This ring ends the nozzle's tilt after 210 degrees. It turns with the gear wheel and must meet a fixed lug in the housing. One per cannon: 1,000 a year.

Angles are anticlockwise seen from the outlet. The fixed lug is 10 degrees wide and spans radius 46 to 51. At one end of travel the wheel's keyway stands 30 degrees past the lug's centre, at the other 240.

Eight dogs on the wheel drive the ring, at 19-33, 65-75, 107-117, 149-159, 201-211, 243-253, 285-295 and 327-337 degrees from the keyway. On both sides of each lies a rubbery lobe, 13 degrees wide, out to 81.4 diameter.

The rotor inside is 70 across. The ring also fills the 7.5 mm between the wheel's hub face (79 across) and a 76 mm shim, and passes 2.7 kN of thrust. That thickness sets the wheel's height on its worm. Stop torque: 140 N m stalled, perhaps 200 for milliseconds. Greased.

A flat outline with one accurate thickness suits laser cutting. I cut it from 7.94 mm plate of 420 stainless, harden it to 42 HRC against the blows, and grind both faces to 7.5.

The body is 90 across and clears the fixed lug by 1 mm. Two lugs rise to radius 50 and overlap it by 4 mm. The stopping faces follow from the two end positions: 5 − 30 = −25 degrees and 355 − 240 = 115 degrees from the keyway. Each lug runs 25 degrees back from its face. At 200 N m the contact carries 200 / 0.048 = 4.2 kN on 4 x 7.5 mm, 140 MPa.

Inside, eight notches to 82 diameter hold dogs and lobes. Between them remain tongues, six of 6 degrees and two of 16, which take the torque from the lobes and the thrust from the hub. The one wide notch lets the ring fit in a single angular position. The 70.3 bore clears the rotor, and 1 mm radii ease the notch corners.

CAD program (FreeCAD, mm):

```python
"""Tilt stop ring. The wheel's keyway lies toward +Y, the wheel's hub face at z = 0 and the outlet toward +z."""

import math

import FreeCAD as App
import Part
from FreeCAD import Vector

PIPE_START = 30
LUG_ANGLE = 10
STOP_T = 7.5
STOP_D = 90
STOP_R = 50
RING_BORE = 70.3
NOTCH_D, STOP_FILLET, STOP_LUG_ANGLE = 82, 1, 25
DOGS = [(19, 33), *[(a, a + 10) for a in (65, 107, 149, 201, 243, 285, 327)]]  # angles from the keyway; unequal, so that a stop ring fits one way only
LOBE_ANGLE = 13
TILT_TRAVEL = 210


def polar(r, angle):
    a = math.radians(angle)
    return Vector(r * math.cos(a), r * math.sin(a), 0)


def arc(r, a0, a1):
    return Part.Arc(polar(r, a0), polar(r, (a0 + a1) / 2), polar(r, a1)).toShape()


def lobed_disc(r0, r1, spans):
    """A disc of radius r0 that reaches out to r1 over the spans, given in rising order."""
    edges = []
    for i, (a, b) in enumerate(spans):
        following = spans[i + 1][0] if i + 1 < len(spans) else spans[0][0] + 360
        edges += [
            Part.LineSegment(polar(r0, a), polar(r1, a)).toShape(),
            arc(r1, a, b),
            Part.LineSegment(polar(r1, b), polar(r0, b)).toShape(),
            arc(r0, b, following),
        ]
    return Part.Face(Part.Wire(edges)).extrude(Vector(0, 0, STOP_T))


first = PIPE_START
travel = TILT_TRAVEL

start = 90 + LUG_ANGLE / 2 - first
end = 450 - LUG_ANGLE / 2 - first - travel
lug = min(STOP_LUG_ANGLE, end - start)

outline = lobed_disc(STOP_D / 2, STOP_R, [(angle, angle + lug) for angle in (start, end - lug)])
bore = lobed_disc(RING_BORE / 2, NOTCH_D / 2, [(90 + a - LOBE_ANGLE, 90 + b + LOBE_ANGLE) for a, b in DOGS])
ring = outline.cut(bore)

# the roots of the lugs, but for the one on the X axis, and the corners of the notches
corners = []
for e in ring.Edges:
    c = e.CenterOfMass
    if abs(c.z - STOP_T / 2) > 0.01:
        continue
    r = math.hypot(c.x, c.y)
    if abs(r - NOTCH_D / 2) < 0.01 or (abs(r - STOP_D / 2) < 0.01 and abs(c.y) > 0.01):
        corners.append(e)
ring = ring.makeFillet(STOP_FILLET, corners)

result = ring
Part.show(result)
```
